- Lets cooling air out of a bay full of motor drivers, and keeps fingers out.
- It fills a 320 by 100 mm opening between frame bars. From the opening's centre, M4 threads lie at (±148, ±33) in backing strips that cover everything beyond x = ±139.
- Air: 30 m³/h, with no more than 25 Pa lost across the panel. Fans at the far end of the bay push it.
- A 12 mm probe must not pass.
- Dry indoor air, some dust; the crew wipes it down.
- One a year.

Air and fingers pull against each other here, so the hole size comes first: 10 mm stops the 12 mm probe. I set 39 of them in three rows of 13 at 20 mm pitch, an open area of 39 × 78.5 = 3,060 mm². At 30 m³/h the air passes at 2.7 m/s, and with a discharge factor of 0.6 that costs about 12 Pa, half of what is allowed.

The outermost holes end 125 mm from the centre, 14 mm short of the backing strips, so none is blocked. The 10 mm webs keep the sheet stiff.

It is laser-cut from 4 mm aluminium 6061 and powder coated. At 319 by 99 mm it clears the frame by 0.5 mm all round, and four 4.5 mm holes take the screws.

The model, in build123d:

```python
"""Vent panel."""

from build123d import *

BAR = 30
OUTER_X = -620
LEFT_X = 230
CONSOLE_Y = (45, 395)
LEVELS = (580, 710, 810, 910)
FAN_RAIL_Z = 700
PANEL_T, PANEL_GAP, PANEL_SCREW = 4, 0.5, 12
LONG_RAIL = LEFT_X - OUTER_X - BAR
SIDE_RAIL = CONSOLE_Y[1] - CONSOLE_Y[0] - BAR
LOW_TIER, TIER = LEVELS[1] - LEVELS[0] - BAR, LEVELS[2] - LEVELS[1] - BAR
FAN_TIER = FAN_RAIL_Z - LEVELS[0] - BAR
SIDES = (-1, 1)
CUT = Mode.SUBTRACT


def spot_in(frame, *point):
    return (frame * Pos(*point)).position


def panel_pitch(height):
    return (TIER if height < FAN_TIER else FAN_TIER) - 2 * PANEL_SCREW


def panel_bars(width, height):
    """Where the backing strips lie: one behind each end of a panel. Only a panel as wide as LONG_RAIL, which this one is not, also has one at the top and one at the bottom."""
    edges = [(0, width), (180, width)] + [(90, height), (270, height)] * (width == LONG_RAIL)
    return [Rot(0, 0, turn) * Pos(across / 2 - PANEL_SCREW, 0, 0) for turn, across in edges]


def panel_screws(width, height, z=0):
    return [spot_in(bar, 0, side * panel_pitch(height) / 2, z) for bar in panel_bars(width, height) for side in SIDES]


def panel(width, height, *holes):
    """Fills an opening of that size. holes: (d, spots)."""
    with BuildPart() as part:
        with BuildSketch():
            RectangleRounded(width - 2 * PANEL_GAP, height - 2 * PANEL_GAP, 2)
            for d, spots in ((4.5, panel_screws(width, height)), *holes):
                with Locations(*spots):
                    Circle(d / 2, mode=CUT)
        extrude(amount=PANEL_T)
    return part.part


result = panel(SIDE_RAIL, LOW_TIER, (10, [(20 * i, 20 * j) for i in range(-6, 7) for j in (-1, 0, 1)]))
```
